- Centre of a five-legged rolling stand for a therapy machine. It joins legs and post and covers the mains supply.
- Datum: middle of the top face, x to the rear.
- Legs: five channels, 96 mm wide and 44 mm deep at the root, starting 115 mm out at 180° and every 72° from there.
- Post: 30 (x) × 60 mm tube, 3 mm corners, centred at x = 35. It brings up to 95 N m, shared with a floor plate 43 mm lower: 2.2 kN sideways here.
- Two panel sockets needing 16.2 mm holes at (−96, ±22).
- Snap-in mains switch at (96, 0), cut-out 22 (x) × 28.5 mm.
- Snap-in mains inlet in an upright side facing 72°, cut-out 27.5 high × 32 mm, centre 26.75 mm down. Both snaps suit a 3 mm panel.
- Welded under the top: at each leg an upright web, 89 mm wide, which closes the hub toward the leg and carries the floor plate; and an M4 stud for the protective earth at (−18, 76).
- Wiped with disinfectant; 250 a year.

The snap-in switch and inlet want a 3 mm panel, so the whole hub is one 3 mm S235 blank, laser-cut with its openings and folded.

Five skirts bend down 90° between the legs, at 3 mm inside radius. Each is 57.5 mm wide and ends 44 mm below the top, level with the leg roots. Their outer faces stand 121 mm from the middle, where they meet the corners of the 96 mm legs. The five sides facing the legs have no skirt: the leg's own top carries on from the hub's edge and is welded to it.

At the ten corners where skirt, leg and top meet, a top cut back to the bends would leave three-cornered holes, 5.5 mm along the top's edge and 9.4 mm down each bend, through which disinfectant can run in to the mains. So the top keeps a flat ear at each corner, out to the leg's full width; a laser slit frees it from the skirt's bend. The model doesn't show the slit, so it must be added to the blank's cutting file. Under its tip only a gap of at most 1.5 × 3 mm is left. In welding, the ear's tip is melted down into that gap with a little filler, and the corner is ground flush before coating.

The post passes through a 30.3 × 60.3 mm opening, 0.15 mm clear all round for welding. Its 2.2 kN on a 60 mm edge, 3 mm thick, is only 12 MPa.

The inlet's opening is cut in the skirt at 72°. Powder coating follows welding, so the joints are covered too. The earth stud's thread and flange are masked, to keep bare metal under the earth tag.

The model, in build123d:

```python
"""Hub. z = 0 is the underside of the top sheet, 3 mm below the brief's datum; z points up."""

import math
from functools import cache
from build123d import *

LEGS = 5
LEG_ANGLES = [180 + k * 360 / LEGS for k in range(LEGS)]  # the first leg points to the front
BASE_T, BASE_BEND = 3, 3
HUB_R, HUB_TOP, HUB_H = 115, 108, 44  # to the legs' roots; top above the floor; skirt
ROOT_HALF = 48
FACET_R = HUB_R * math.cos(math.pi / LEGS) + ROOT_HALF * math.sin(math.pi / LEGS)
FACET_HALF = HUB_R * math.sin(math.pi / LEGS) - ROOT_HALF * math.cos(math.pi / LEGS)
SOCKETS = [(-96, -22), (-96, 22)]
MAINS_SWITCH, SWITCH_CUT = (96, 0), (22, 28.5)
INLET_ANGLE, INLET_Z, INLET_CUT = 72, 81.25, (27.5, 32)  # IEC 60320 C14; INLET_Z is above the floor
POST_X = 35
OUTER_POST = (30, 60)
OUTER_CORNER = 3
CUT = Mode.SUBTRACT


def sin(degrees):
    return math.sin(math.radians(degrees))


def cos(degrees):
    return math.cos(math.radians(degrees))


def polar(radius, degrees):
    return radius * cos(degrees), radius * sin(degrees)


def fold(edge, angle, radius, t, width):
    """Bends the sheet at edge (on its underside, x pointing on), up if angle is positive; gives the plane of the flange."""
    axis = Axis(edge.from_local_coords((0, 0, t + radius if angle > 0 else -radius)), edge.y_dir * (-1 if angle > 0 else 1))
    corners = [edge.from_local_coords((0, y, z)) for y, z in ((-width / 2, 0), (width / 2, 0), (width / 2, t), (-width / 2, t))]
    add(Solid.revolve(Face(Wire.make_polygon(corners)), abs(angle), axis))
    turned = lambda v: v.rotate(Axis((0, 0, 0), axis.direction), abs(angle))
    return Plane(axis.position + turned(edge.origin - axis.position), x_dir=turned(edge.x_dir), z_dir=turned(edge.z_dir))


def flange(plane, length, width, t, corner=0):
    """A straight run of sheet from plane; gives the plane at its end."""
    with BuildSketch(plane, mode=Mode.PRIVATE) as run:
        Rectangle(length, width, align=(Align.MIN, Align.CENTER))
        if corner:
            fillet(run.vertices().group_by(Axis.X)[-1], corner)
    extrude(run.sketch, t, dir=plane.z_dir)
    return plane.shift_origin(plane.from_local_coords((length, 0, 0)))


def edge_at(x, y, angle):
    """An edge of a flat blank on the XY plane, facing the way of angle."""
    return Plane((x, y, 0), x_dir=(cos(angle), sin(angle), 0), z_dir=(0, 0, 1))


@cache
def make_hub():
    flat_r, skirt = FACET_R - BASE_BEND - BASE_T, HUB_H - BASE_BEND - BASE_T
    # Out to the legs' full width: the flat ears beside the skirts' bends close the corners, and are welded down and ground flush
    corners = [Vector(r, w).rotate(Axis.Z, a + turn) for a in LEG_ANGLES
               for r, w, turn in ((HUB_R, -ROOT_HALF, 0), (HUB_R, ROOT_HALF, 0), (flat_r, -FACET_HALF, 180 / LEGS), (flat_r, FACET_HALF, 180 / LEGS))]
    with BuildPart() as hub:
        with BuildSketch():
            Polygon(*corners, align=None)
            with Locations((POST_X, 0)):
                RectangleRounded(OUTER_POST[0] + 0.3, OUTER_POST[1] + 0.3, OUTER_CORNER, mode=CUT)
            with Locations(*SOCKETS):
                Circle(16.2 / 2, mode=CUT)  # GX16 panel hole
            with Locations(MAINS_SWITCH):
                Rectangle(*SWITCH_CUT, mode=CUT)
        extrude(amount=BASE_T)
        for angle in (a + 180 / LEGS for a in LEG_ANGLES):
            facet = fold(edge_at(*polar(flat_r, angle), angle), -90, BASE_BEND, BASE_T, 2 * FACET_HALF)
            flange(facet, skirt, 2 * FACET_HALF, BASE_T)
            if angle % 360 == INLET_ANGLE:
                with BuildSketch(facet):
                    with Locations((HUB_TOP - BASE_BEND - BASE_T - INLET_Z, 0)):
                        RectangleRounded(*INLET_CUT, 2)
                extrude(amount=BASE_T, mode=CUT)
    return hub.part


result = make_hub()
```
